Base of a window robot, between its cover and two turning pads. Datum: glass z = 0, origin midway between pads, mm. Paired items repeat half a turn round.
1. Cover: meets at z 38; R68.5 ends about x ±74, waist 126.
2. Discs: 21 x 5 bearings at x ±75, z 17.5–22.5; R38–42 seals press up at z 20.5. Air at −2,800 Pa rises inside them.
3. Gear pins: 4 mm, at (92.6, −31.4), from z 22.
4. Motors: 27.7 mm cans, axis z 37.5, 45 from the disc on −y, turned −10°; no thrust allowed. Shaft-tip bearing, 9 x 4, starts 30.5 past the disc; 50 N both ways.
5. Rope eye: shank 17 x 8.5 at x 11.7, y −55 to −46.5; 800 N outward at z 9.8.
6. Tank: end window 70.4 wide above z 28; 11 x 34 sump through the floor at x 130; spray outlet (4, 47).
7. Gear cover foot: z 24.
8. 50,000 yearly; two-part moulds.

The gears need true centre distances, so one moulding carries the bearing seats, pin holes and motor cradles, all formed by one core. I use flame-rated PC-ABS, because motors sit in it, with a 2 mm floor.

The bearing seats are 0.08 mm under size for a press fit, with a shoulder below. Each motor lies in two open saddles and can slide. Its shaft-tip bearing drops into a slotted post whose shoulders take the 50 N both ways. Two 1.5 mm ribs on the floor brace that post along the thrust.

Each seal has a flat land with a guide ring inside it. Two windows per disc let the air up through the floor.

The rope's pull tries to lever the eye out, so its socket runs 15 mm deep with walls of about 3 mm. Three ribs tie it to the outer band, and a gusset backs the inner wall.

The tank's window is open at the top, and all slots face up or down, so these need no slides. The small hose nipple on the floor has no barb, because one that stands out 0.2 mm all round above a 3.5 mm neck would tear as the core draws off. It tapers plainly from 3.5 mm at its foot to 3.4 mm at its tip; a silicone hose of 2.5 mm bore still grips that. Six hollow posts take the cover's screws from below.

The model, in CadQuery:

```python
"""Chassis."""

import math
import cadquery as cq

WALL, RIB = 2, 1.2
DRAFT, RIB_DRAFT = 1, 0.6
PLAY = 0.15  # between mouldings that locate each other
STACK = 0.3  # over pieces that the cover only keeps in their place
PRESS, PIN_PRESS = 0.08, 0.04  # on the diameter; bearings and pins are also shut in between shoulders
BOSS_D, PILOT_D, CLEAR_D = 6.2, 2.4, 3.2  # for 2.9 mm thread-forming screws
END_X, END_R, WAIST_Y = 74, 68.5, 63
BASE_Z = 21
SEAM_Z = 38
FLOOR_Z = BASE_Z + WALL
BAND_LEAN = 3
FOOT_R = 1.5
TONGUE_IN, TONGUE_H, BAND_IN = 1.55, 2.8, 2.9
SHELL_SCREWS = [(side * x, side * y) for x, y in ((100, 53.5), (112.5, -45.5), (36, 54.5)) for side in (1, -1)]
POST_Z, POST_D, WELL_D = 44, 9.2, 6.4
DISC_X = 75
DISC_Z = 17
SKIRT_R, SKIRT_Z = 44, 17.8
SEAL_IN_R, SEAL_OUT_R, SEAL_T, SEAL_SQUEEZE, SLIP_T = 38, 42, 4, 1, 0.5
DRIVE_TURN = -10
SPUR_M, GEAR_TEETH, PINION_TEETH, WORM_M, WHEEL_TEETH, WORM_D = 1, 54, 18, 0.8, 34, 6.8
LEAD_ANGLE = math.degrees(math.asin(WORM_M / WORM_D))
WHEEL_M = WORM_M / math.cos(math.radians(LEAD_ANGLE))  # the module in the wheel's plane, and along the worm
MOTOR_V = -45
MOTOR_Z = 37.5
MOTOR_FACE_U = 4.5
MOTOR_D = 27.7
MOTOR_L = 38
WHEEL_V = MOTOR_V + (WORM_D + WHEEL_M * WHEEL_TEETH) / 2
WHEEL_U = math.sqrt((SPUR_M * (GEAR_TEETH + PINION_TEETH) / 2) ** 2 - WHEEL_V**2)
WORM_U = 9
JOURNAL_AT = 21.5
TIP_D = 9
TIP_W = 4
TIP_SHIELD_D = 7.4
TIP_U = WORM_U + JOURNAL_AT
WHEEL_Z = (33.5, 40.5)
PIN_D = 4
PIN_Z = 22
PIN_BOSS_Z = 26.8
BEARING_D = 21
LOW_BEARING_Z = 17.5
CRADLE_US = (MOTOR_FACE_U - 1.5, MOTOR_FACE_U - MOTOR_L + 6)
THRUST_RIB_V, THRUST_RIB_T, THRUST_RIB_Z = 3, 1.5, WHEEL_Z[0] - 1  # either side of the worm's axis
GASKET_T = 1.5
GASKET_INSETS = (-0.5, 2.8)
CASE_TOP_Z = 37
WORM_TOP_Z = 46
CASE_R = 31
WHEEL_CASE_R = 17.4
HUMP_R = 16.3
HUMP_U = (-41.5, 9)
GEAR_SCREW, WORM_SCREW = (24.8, 20.8), (17, -54)
AIR_WINDOW = (31.9, 36.1, 15)
ROOM_PORT = (-37, -30)
NIPPLE_D = 3.5
NIPPLE_BORE = 1.2
NIPPLE_L = 6
FAN_SCREWS = [(x, y) for x in (37.5, -37.5) for y in (12.5, -12.5)]
FAN_R = 35
WINDOW_Y, WINDOW_Z, WINDOW_R, TANK_LID_T = 35.3, 28, 1.2, 1.5
SUMP = (124.5, 135.5, -17, 17)
TANK_X = 112.5
TANK_SEAM_Z = SEAM_Z - TANK_LID_T - STACK
POD_Z, POD_Y, POD_X, NEAR_POD_X = 17, (36.5, 57.5), 24, 2
NOZZLE = (4, 47)
NOZZLE_EARS = 13.5
NOZZLE_TURN = 25
EAR_Z = TANK_SEAM_Z - WALL
SEAT_D = 16.6
ROPE_X = 11.7
ROPE_Y = -53
ROPE_T = 4
ROPE_SHANK = 17
ROPE_RIB_H = 4.5
ROPE_SEAT_Z = 36
ROPE_WALL = 3
ROPE_GUSSET = (14.5, -34)
BOARD_Z = 40
WIRE_D = 1.3
COMB_XS, COMB_YS, COMB_Z = (8, -27), (-38, -41, -44), (41, 47)
BOARD_SCREWS = [(-119, 8), (-119, -24), (-52, -41.5)]


def place(x, y, turn=0):
    return cq.Location((x, y, 0), (0, 0, 1), turn)


DRIVES = [place(-DISC_X, 0, DRIVE_TURN + 180), place(DISC_X, 0, DRIVE_TURN)]
DISCS = [place(-DISC_X, 0), place(DISC_X, 0)]
SIDES = [place(0, 0), place(0, 0, 180)]


def polygon(points, r=0):
    face = cq.Face.makeFromWires(cq.Wire.makePolygon(points, close=True))
    return face.fillet2D(r, face.Vertices()) if r else face


def oblong(x0, x1, y0, y1, r=0):
    return polygon([(x0, y0), (x1, y0), (x1, y1), (x0, y1)], r)


def circles(d, spots=((0, 0),)):
    return [cq.Face.makeFromWires(cq.Wire.makeCircle(d / 2, cq.Vector(x, y, 0), cq.Vector(0, 0, 1))) for x, y in spots]


def strip(a, b, width):
    a, b = cq.Vector(a), cq.Vector(b)
    side = (b - a).normalized().cross(cq.Vector(0, 0, width / 2))
    return polygon([a + side, b + side, b - side, a - side])


def revolved(*points):
    """A profile of (radius, height), revolved about z."""
    return cq.Workplane("XZ").polyline(points).close().revolve(360, (0, 0, 0), (0, 1, 0))


def copies(places, shapes):
    return [shape.moved(place) for place in places for shape in shapes]


def bodies(places, part):
    return cq.Workplane().add(copies(places, part.vals()))


def around(count, start=0):
    return [place(0, 0, start + 360 * k / count) for k in range(count)]


def polar(r, degrees):
    return r * math.cos(math.radians(degrees)), r * math.sin(math.radians(degrees))


def spot(location, x, y):
    return (location * cq.Location((x, y, 0))).toTuple()[0][:2]


def drafted(faces, z0, z1, draft=RIB_DRAFT):
    """Extrusions that have the sketch's size at z0 and narrow toward z1, upward or downward."""
    solids = [cq.Solid.extrudeLinear(face, cq.Vector(0, 0, abs(z1 - z0)), draft) for face in faces]
    if z1 < z0:
        solids = [solid.mirror("XY") for solid in solids]
    return cq.Workplane().add([solid.moved(cq.Location((0, 0, z0))) for solid in solids])


def holes(d, spots, z0, z1, lead=0.3, draft=0):
    """Cored holes that open at z0 with a lead-in."""
    step, lean = math.copysign(lead, z1 - z0), abs(z1 - z0) * math.tan(math.radians(draft))
    mouth = [(d / 2 + lead, z0), (d / 2, z0 + step)] if lead else [(d / 2, z0)]
    pin = revolved((0, z0), *mouth, (d / 2 - lean, z1), (0, z1))
    return bodies([place(x, y) for x, y in spots], pin)


def hoop(r0, r1, z0, z1):
    """A round rib with draft on both sides, rooted at z0."""
    lean = abs(z1 - z0) * math.tan(math.radians(RIB_DRAFT))
    return revolved((r0, z0), (r1, z0), (r1 - lean, z1), (r0 + lean, z1))


def nipple():
    """A plain hose nipple that stands on z = 0 and tapers so that the core draws off, with a root inside the wall."""
    r = NIPPLE_D / 2
    return revolved((0, -0.8), (r, -0.8), (r, 0), (r - 0.05, NIPPLE_L), (0, NIPPLE_L))


def sector(r0, r1, half_angle):
    inner, outer = ([polar(r, a) for a in (-half_angle, 0, half_angle)] for r in (r0, r1))
    wire = (
        cq.Workplane()
        .moveTo(*outer[0])
        .threePointArc(outer[1], outer[2])
        .lineTo(*inner[2])
        .threePointArc(inner[1], inner[0])
        .close()
    )
    return cq.Face.makeFromWires(wire.val())


def outline(inset=0):
    """The shell's plan: two round ends joined by hollow arcs."""
    waist_r = (END_X**2 + WAIST_Y**2 - END_R**2) / (2 * (END_R - WAIST_Y))
    share = (END_R - inset) / (END_R + waist_r)
    x, y, tip, waist = END_X * (1 - share), (WAIST_Y + waist_r) * share, END_X + END_R - inset, WAIST_Y - inset
    wire = (
        cq.Workplane()
        .moveTo(x, -y)
        .threePointArc((tip, 0), (x, y))
        .threePointArc((0, waist), (-x, y))
        .threePointArc((-tip, 0), (-x, -y))
        .threePointArc((0, -waist), (x, -y))
        .close()
    )
    return cq.Face.makeFromWires(wire.val())


def toward_wall(x, y, reach):
    """A point so far beyond (x, y) on the way to the nearest side wall."""
    way = cq.Vector(x - math.copysign(END_X, x), y, 0) if abs(x) > END_X else cq.Vector(0, y, 0)
    return cq.Vector(x, y, 0) + way.normalized() * reach


def pods(inset=0):
    """The two blisters under the waist."""
    near, far = POD_Y[0] + inset, POD_Y[1] - inset
    return [oblong(inset - POD_X, POD_X - inset, near, far, 6 - inset), oblong(inset - POD_X, NEAR_POD_X - inset, -far, -near, 6 - inset)]


def window(gap, z0, z1):
    """The opening for the tank in the band's end, with round lower corners."""
    top = WINDOW_Y - gap
    sill = top - (z1 - z0) * math.tan(math.radians(RIB_DRAFT))
    return (
        cq.Workplane("YZ", origin=(TANK_X + 10, 0, 0))
        .polyline([(-sill, z0), (sill, z0), (top, z1), (-top, z1)])
        .close()
        .extrude(END_X + END_R + 20 - (TANK_X + 10))
        .edges("|X")
        .edges("<Z")
        .fillet(WINDOW_R)
    )


WHEELS = [spot(drive, WHEEL_U, WHEEL_V) for drive in DRIVES]
GEAR_SCREWS = [spot(drive, *GEAR_SCREW) for drive in DRIVES]
WORM_SCREWS = [spot(drive, *WORM_SCREW) for drive in DRIVES]
HEAD = place(*NOZZLE, NOZZLE_TURN)
NOZZLE_SCREWS = [spot(HEAD, side * NOZZLE_EARS, 0) for side in (1, -1)]
HUBS = [(-DISC_X, 0), (DISC_X, 0)]


def disc_seat():
    """Under the floor at each disc: the skirt, the seal's land and inner guide, and the ribbed bearing boss."""
    ribs = copies(around(6), [strip((BEARING_D / 2 + 1, 0), (SEAL_IN_R - 1, 0), 1.5)])
    return (
        hoop(SEAL_OUT_R + 0.25, SKIRT_R, BASE_Z + 1, SKIRT_Z)
        .union(hoop(SEAL_IN_R - 1, SEAL_OUT_R + 1, BASE_Z + 1, DISC_Z + SLIP_T + SEAL_T - SEAL_SQUEEZE))
        .union(hoop(SEAL_IN_R - 1.7, SEAL_IN_R - 0.25, BASE_Z + 1, SKIRT_Z + 0.4))
        .union(drafted(circles(BEARING_D + 4.4), BASE_Z + 1, LOW_BEARING_Z - 1.5))
        .union(drafted(ribs, BASE_Z + 1, SKIRT_Z + 0.7))
    )


def tip_seat(d, u0, u1):
    """A slot with a round bottom and a flared mouth, that opens upward from the worm's axis."""
    r = d / 2
    return (
        cq.Workplane("YZ", origin=(u0, MOTOR_V, MOTOR_Z))
        .moveTo(-r, 0)
        .threePointArc((0, -r), (r, 0))
        .lineTo(r + 0.02, 1.5)
        .lineTo(r + 0.4, 2.2)
        .lineTo(-r - 0.4, 2.2)
        .lineTo(-r - 0.02, 1.5)
        .close()
        .extrude(u1 - u0)
    )


def tip_post(grow, z0, z1):
    """A drafted post under the worm's bearing, so much larger than the bearing at its foot."""

    def plan(g, z):
        face = oblong(TIP_U - g, TIP_U + TIP_W + g, MOTOR_V - TIP_D / 2 - g, MOTOR_V + TIP_D / 2 + g, g + 0.7)
        return face.outerWire().moved(cq.Location((0, 0, z)))

    lean = (z1 - z0) * math.tan(math.radians(RIB_DRAFT))
    return cq.Workplane(obj=cq.Solid.makeLoft([plan(grow, z0), plan(grow - lean, z1)], True))


TIP_CORE_Z = MOTOR_Z - TIP_D / 2 - WALL


def motor_cradle():
    # its shoulders take the worm's thrust both ways from the bearing's outer ring
    wheel_room = circles(WHEEL_M * (WHEEL_TEETH + 2) + 1.2, [(WHEEL_U, WHEEL_V)])
    wheel_room.append(oblong(TIP_U - 3, TIP_U + 1.3, MOTOR_V + 2, MOTOR_V + 7))
    post = (
        tip_post(1.6, FLOOR_Z - 1, MOTOR_Z + 2)
        .cut(tip_seat(TIP_D + 0.02, TIP_U - 0.03, TIP_U + TIP_W + 0.03))
        .cut(tip_seat(TIP_SHIELD_D, TIP_U - 3, TIP_U + TIP_W + 3))
        .cut(drafted(wheel_room, MOTOR_Z + 2, WHEEL_Z[0] - 0.5))
    )
    # the motor is free to slide in two saddles, so that its bushes carry no thrust
    saddles = [oblong(u - 0.9, u + 0.9, MOTOR_V - 11, MOTOR_V + 11) for u in CRADLE_US]
    motor = cq.Workplane("YZ", origin=(HUMP_U[0], MOTOR_V, MOTOR_Z)).circle(MOTOR_D / 2).extrude(MOTOR_FACE_U + 1 - HUMP_U[0])
    # two ribs under the worm brace the post against its thrust
    ribs = [strip((WORM_U, MOTOR_V + v), (TIP_U - 0.5, MOTOR_V + v), THRUST_RIB_T) for v in (-THRUST_RIB_V, THRUST_RIB_V)]
    return (
        cq.Workplane()
        .union(drafted(saddles, FLOOR_Z - 1, MOTOR_Z - 7))
        .cut(motor)
        .union(post)
        .union(drafted(ribs, FLOOR_Z, THRUST_RIB_Z))
    )


def gasket_guides():
    """Low ribs along the gasket's inner edge."""
    near, far = GASKET_INSETS[1] + PLAY, GASKET_INSETS[1] + PLAY + RIB
    side = MOTOR_V - HUMP_R - 0.2
    drive = [
        oblong(CRADLE_US[1] - 6, CRADLE_US[0] - 3, side + near, side + far),
        sector(CASE_R - far, CASE_R - near, 145).moved(place(0, 0, 135)),
        sector(WHEEL_CASE_R - far, WHEEL_CASE_R - near, 35).moved(place(WHEEL_U, WHEEL_V, 25)),
    ]
    return copies(DRIVES, drive) + copies(around(2, 90), [sector(FAN_R - far, FAN_R - near, 35)])


def rope_slot(grow, r=0):
    slot = oblong(-ROPE_SHANK / 2 - grow, ROPE_SHANK / 2 + grow, -ROPE_T / 2 - grow, ROPE_T / 2 + ROPE_RIB_H + grow, r)
    return [slot.moved(place(ROPE_X, ROPE_Y))]


def rope_gusset():
    """It backs the socket's inner wall, and slopes down under the leads of the motor at the +x disc."""
    (x, toe), wall = ROPE_GUSSET, ROPE_Y + ROPE_T / 2 + ROPE_RIB_H + ROPE_WALL
    slope = (
        cq.Workplane("YZ", origin=(x - WALL, 0, 0))
        .polyline([(wall - 1, FLOOR_Z), (toe, FLOOR_Z), (toe, FLOOR_Z + 1), (wall + 0.5, ROPE_SEAT_Z), (wall - 1, ROPE_SEAT_Z)])
        .close()
        .extrude(2 * WALL)
    )
    return drafted([strip((x, wall - 1), (x, toe), WALL)], FLOOR_Z, ROPE_SEAT_Z).intersect(slope)


# the band's round lower edge
inset = (SEAM_Z - BASE_Z - FOOT_R) * math.tan(math.radians(BAND_LEAN)) + FOOT_R
foot = [
    outline(inset - out).outerWire().moved(cq.Location((0, 0, BASE_Z + FOOT_R + z)))
    for out, z in (polar(FOOT_R, angle) for angle in (-90, -68, -46, -24, -BAND_LEAN))
]
seam = outline().outerWire().moved(cq.Location((0, 0, SEAM_Z)))
sump = oblong(SUMP[0] - 0.25, SUMP[1] + 0.25, SUMP[2] - 0.25, SUMP[3] + 0.25, 3.25)
chassis = (
    cq.Workplane(obj=cq.Solid.makeLoft(foot))
    .union(cq.Workplane(obj=cq.Solid.makeLoft([foot[-1], seam], True)))
    .union(drafted([outline(TONGUE_IN)], SEAM_Z, SEAM_Z + TONGUE_H, DRAFT))
    .union(drafted(pods(), BASE_Z + 0.5, POD_Z, 8))
    .faces("<Z")
    .edges()
    .fillet(1.5)
    .cut(drafted([outline(BAND_IN - 0.2)], SEAM_Z + TONGUE_H, FLOOR_Z))
    .cut(drafted(pods(WALL), FLOOR_Z, POD_Z + WALL, DRAFT))
    .cut(window(-0.15, WINDOW_Z, SEAM_Z + TONGUE_H))
    .cut(drafted([sump], FLOOR_Z, BASE_Z))
    .union(bodies(DISCS, disc_seat()))
)

# bearing seats with a shoulder under the outer ring, and air windows that open into the duct, outside the gearboxes
air_windows = [sector(*AIR_WINDOW).moved(DISCS[0] * place(0, 0, side * (AIR_WINDOW[2] + 3))) for side in (1, -1)]
chassis = (
    chassis.cut(holes(BEARING_D - PRESS, HUBS, FLOOR_Z, LOW_BEARING_Z, lead=0.5))
    .cut(holes(BEARING_D - 2.6, HUBS, POD_Z - 2, LOW_BEARING_Z, lead=0, draft=DRAFT))
    .cut(drafted(copies(SIDES, air_windows), FLOOR_Z, BASE_Z, 0))
)

# gear pins, motor cradles and the gasket's guides
chassis = (
    chassis.union(drafted(circles(8, WHEELS), FLOOR_Z, PIN_BOSS_Z))
    .cut(holes(PIN_D - PIN_PRESS, WHEELS, PIN_BOSS_Z, PIN_Z))
    .union(bodies(DRIVES, motor_cradle()))
    .cut(bodies(DRIVES, tip_post(-0.1, BASE_Z, TIP_CORE_Z)))
    .union(drafted(gasket_guides(), FLOOR_Z, FLOOR_Z + GASKET_T + 0.2, 0))
)

# bosses for the gear cover, the fan, the board and the tank's head
for spots, root, top in (
    (GEAR_SCREWS + FAN_SCREWS, FLOOR_Z, CASE_TOP_Z - WALL),
    (WORM_SCREWS, FLOOR_Z, WORM_TOP_Z - WALL),
    (BOARD_SCREWS, FLOOR_Z, BOARD_Z),
    (NOZZLE_SCREWS, POD_Z + WALL, EAR_Z),
):
    chassis = chassis.union(drafted(circles(BOSS_D + 0.2, spots), root, top))
    chassis = chassis.cut(holes(PILOT_D, spots, top, root - 0.2, draft=RIB_DRAFT))

# the nozzle with two ribs that centre the atomiser's seat, and the nipple that gives the pressure gauge the room's air
seat_ribs = [strip((side * (SEAT_D / 2 + PLAY), 0), (side * (NOZZLE_EARS - 2), 0), RIB) for side in (1, -1)]
chassis = (
    chassis.cut(holes(7, [NOZZLE], POD_Z, POD_Z + WALL, lead=1))
    .union(drafted(copies([HEAD], seat_ribs), POD_Z + WALL, FLOOR_Z - 1))
    .union(nipple().translate((*ROOM_PORT, FLOOR_Z)))
    .cut(holes(NIPPLE_BORE, [ROOM_PORT], BASE_Z, FLOOR_Z + NIPPLE_L, lead=0))
)

# two combs that hold the leads clear of the fan
combs = [strip((x, COMB_YS[0] + 2.2), (x, COMB_YS[-1] - 2.2), WALL) for x in COMB_XS]
comb_slots = [strip((x - 2, y), (x + 2, y), WIRE_D + 0.15) for x in COMB_XS for y in COMB_YS]
chassis = chassis.union(drafted(combs, FLOOR_Z, COMB_Z[1])).cut(drafted(comb_slots, COMB_Z[1], COMB_Z[0]))

# posts for the shell's screws, with wells from below
post_ribs = [strip((x, y), toward_wall(x, y, 6.6 if abs(x) > END_X else 8.2), RIB + 0.2) for x, y in SHELL_SCREWS]
chassis = (
    chassis.union(drafted(circles(POST_D, SHELL_SCREWS), FLOOR_Z, POST_Z))
    .union(drafted(post_ribs, FLOOR_Z, SEAM_Z - 2))
    .cut(drafted(circles(WELL_D, SHELL_SCREWS), BASE_Z, POST_Z - WALL))
    .cut(holes(CLEAR_D, SHELL_SCREWS, POST_Z, POST_Z - WALL, lead=0))
)

# the rope eye's deep socket, tied to the band; one of its walls runs on under the floor, beside the eye
rope_ties = [strip((ROPE_X + x, ROPE_Y), (ROPE_X + x, 1.5 - WAIST_Y), RIB + 0.2) for x in (-9, 0, 9)]
rope_cheek = oblong(0, 2.4, -ROPE_T / 2, ROPE_T / 2 + ROPE_RIB_H, 0.8).moved(place(ROPE_X + ROPE_SHANK / 2 + 0.3, ROPE_Y))
chassis = (
    chassis.union(drafted(rope_slot(ROPE_WALL + 0.2, ROPE_WALL), FLOOR_Z, ROPE_SEAT_Z))
    .union(rope_gusset())
    .union(drafted(rope_ties, FLOOR_Z, ROPE_SEAT_Z))
    .union(drafted([rope_cheek], BASE_Z, SKIRT_Z, DRAFT))
    .cut(drafted(rope_slot(0.3), ROPE_SEAT_Z, BASE_Z))
)

result = chassis
```
